- One level of a turning rack that carries eight glass dishes into an oven at 180 °C.
- Datum: the rack's axis. The dishes stand on a circle of 274 mm. They are 89 to 91.5 mm across, 50 mm high, and 180 g when full.
- A fork lifts each dish from below. Its head is 68 mm across, and rises through the level. Its 18 mm arm reaches in from outside and crosses the dish's edge about 40° off the outward radius.
- A dish may be set down 2.5 mm off its place and must still find it.
- The whole rack passes through a round mouth of 376 mm.
- Levels are joined by four M6 hexagon spacers, 10 mm across flats, on a radius of 60 mm.
- Hot air must reach every dish. Steam and salty splashes.
- 60 a year.

Heat, steam and salt call for 304. I laser the level from one 3.04 mm sheet.

Each seat is a ring, 74 mm inside and 108 outside. The fork's head passes with 3 mm all round, and the smallest dish, even when it lies against two pins, still laps the ring by more than 2.5 mm. The ring is open over 94°: to 62° off the radius on the arm's side, which lets the arm pass, and to 32° on the other. This also cuts away the outermost part of the ring, so the tier measures 370 mm across and clears the mouth by 3 mm.

Round each seat are three holes for bought pins with tapered heads. The pins enclose 93 mm at the foot and 97.5 at the tips, so the largest dish may come down 3 mm off. Their holes are reamed to 3.98 mm for a press fit.

An 80 mm hole in the middle lets air through, and four 6.2 mm holes take the spacers. The tier is passivated.

The part in build123d (millimetres):

```python
"""Tier."""

from math import cos, radians, sin
from build123d import *

PLATE_T = 3.04
SEATS = 8
SEAT_R = 137
SEAT_IN, SEAT_OUT, SEAT_MOUTH, SEAT_PINS = 37, 54, (-32, 62), (-40, 70, 195)  # the fork's arm passes the shorter horn
PIN_HOLE = 3.98
PIN_HEAD = 6
DISH_D = 90
DISH_PLAY = 3
PIN_R = (DISH_D + DISH_PLAY + PIN_HEAD) / 2
SPACER_R = 60
CUT = Mode.SUBTRACT


def polar(r, angle, about=(0, 0)):
    return about[0] + r * cos(radians(angle)), about[1] + r * sin(radians(angle))


def circle_of(count, pcd, start=0, about=(0, 0)):
    return [polar(pcd / 2, start + k * 360 / count, about) for k in range(count)]


def cutouts(points, d):
    with Locations(*points):
        Circle(d / 2, mode=CUT)


SEAT_CENTRES = circle_of(SEATS, 2 * SEAT_R)
PIN_PLACES = [polar(PIN_R, k * 360 / SEATS + a, seat) for k, seat in enumerate(SEAT_CENTRES) for a in SEAT_PINS]
SPACER_PLACES = circle_of(4, 2 * SPACER_R, 180 / SEATS)

with BuildPart() as tier:
    with BuildSketch():
        Circle(SEAT_R)
        with PolarLocations(SEAT_R, SEATS):
            Circle(SEAT_OUT)
            Circle(SEAT_IN, mode=CUT)
            Polygon((0, 0), polar(SEAT_OUT + 1, SEAT_MOUTH[0]), polar(2 * SEAT_OUT, sum(SEAT_MOUTH) / 2), polar(SEAT_OUT + 1, SEAT_MOUTH[1]), align=None, mode=CUT)
        Circle(40, mode=CUT)  # lets the air through
        cutouts(SPACER_PLACES, 6.2)
        cutouts(PIN_PLACES, PIN_HOLE)
    extrude(amount=PLATE_T)

result = tier.part
```
